- Design the rail that holds a cargo container on the side of a round-bodied drone, 701 mm in diameter.
- Container fittings follow ISO 7166: they drop into round openings at 25.4 mm pitch and slide half a pitch to lock.
- The load is carried by a frame hoop of 305.3 mm outside radius and 66 mm height. Two M6 threads lie behind it, 25.4 mm above and below the rail's middle.
- Round spacers, 12 mm across and 30 mm long, stand on the hoop round each screw.
- The body's skin is at 350.6 mm radius and carries no load. The rail goes in through its window, 29 mm wide and 133 mm high. A 2 mm snap-on cover must end flush with the skin.
- Load: 12.5 kg at 2 g, or 245 N, in any direction, centred 150 mm outside the skin and held by two fittings.
- Outdoors, in rain.
- 96 a year.

The section is the same all along, so I extrude it in 6063 and saw it to 126 mm. A year's need is about 12 m of profile, and the die is small.

The head is 28 mm wide and 13 mm high, to pass the window. On the 30 mm spacers its face comes to 348.3 mm radius, which leaves the cover its room. Two 2 mm legs reach in to the hoop and steady the head sideways.

The slot is 20.4 mm wide under an 11 mm mouth. Five 20 mm scallops are milled at 25.4 mm pitch. A sideways load is the worst: it tips the container over the edge of the head's face, inside the 1 mm chamfer, and pulls on the far lip's edge, 18.5 mm away, with 245 × 152 / 18.5 = 2,013 N, or 1,007 N at each fitting. The lips are 3.7 mm thick. Between two scallops, 3.5 mm in from its edge, a lip is 16.7 mm long and bears 1,007 × 3.5 / 38 = 93 MPa; 6063-T6 yields at 170 MPa.

Two scallops have countersunk M6 holes in the 4.5 mm floor. The heads pass through the scallops and lie out of the fittings' way. The part is anodised.

CAD program (CadQuery, mm):

```python
"""Cargo track. Lies along y, which is up on the body, and holds one container in all directions. It goes in through the skin's window.
z points out from the body's axis; z = 0 is the head's back, which lies on the spacers at 335.3 mm radius."""

import math
import cadquery as cq

CLEAR = {3: 3.4, 4: 4.5, 5: 5.5, 6: 6.6, 8: 9, 10: 11}
SINK = 2.24  # an ISO 10642 head, in diameters
RIM_R = (295.3, 305.3)  # the frame hoop, inside and outside
TRACK_W, TRACK_H, TRACK_FLOOR, TRACK_LIP, TRACK_MOUTH, TRACK_SLOT, TRACK_LEG = 28, 13, 4.5, 3.7, 11, 20.4, 2
TRACK_SPACER = (6.4, 12, 30)  # under each screw, between the legs
TRACK_TOP = RIM_R[1] + TRACK_SPACER[2] + TRACK_H
TRACK_L = 126
TRACK_PITCH = 25.4
SCALLOP_D = 20
SCALLOPS = [(0, TRACK_PITCH * k) for k in range(-2, 3)]
TRACK_SCREWS = SCALLOPS[1::2]

TRACK_DEPTH = TRACK_TOP - TRACK_H - math.sqrt(RIM_R[1] ** 2 - (TRACK_W / 2 - TRACK_LEG) ** 2)


def track_section():
    """The track's head, on two legs that reach in to the hoop."""
    w = TRACK_W / 2
    half = [(w - TRACK_LEG, 0), (w - TRACK_LEG, -TRACK_DEPTH), (w, -TRACK_DEPTH), (w, TRACK_H - 1), (w - 1, TRACK_H), (TRACK_MOUTH / 2, TRACK_H),
            (TRACK_MOUTH / 2, TRACK_H - TRACK_LIP), (TRACK_SLOT / 2, TRACK_H - TRACK_LIP), (TRACK_SLOT / 2, TRACK_FLOOR)]
    return half + [(-y, z) for y, z in half[::-1]]


track = (
    cq.Workplane("XZ")
    .polyline(track_section())
    .close()
    .extrude(TRACK_L / 2, both=True)
    .copyWorkplane(cq.Workplane("XY", origin=(0, 0, TRACK_H)))
    .pushPoints(SCALLOPS)
    .hole(SCALLOP_D, TRACK_H - TRACK_FLOOR)
    .copyWorkplane(cq.Workplane("XY", origin=(0, 0, TRACK_FLOOR)))
    .pushPoints(TRACK_SCREWS)
    .cskHole(CLEAR[6], SINK * 6 + 0.1, 90)
)

result = track
```
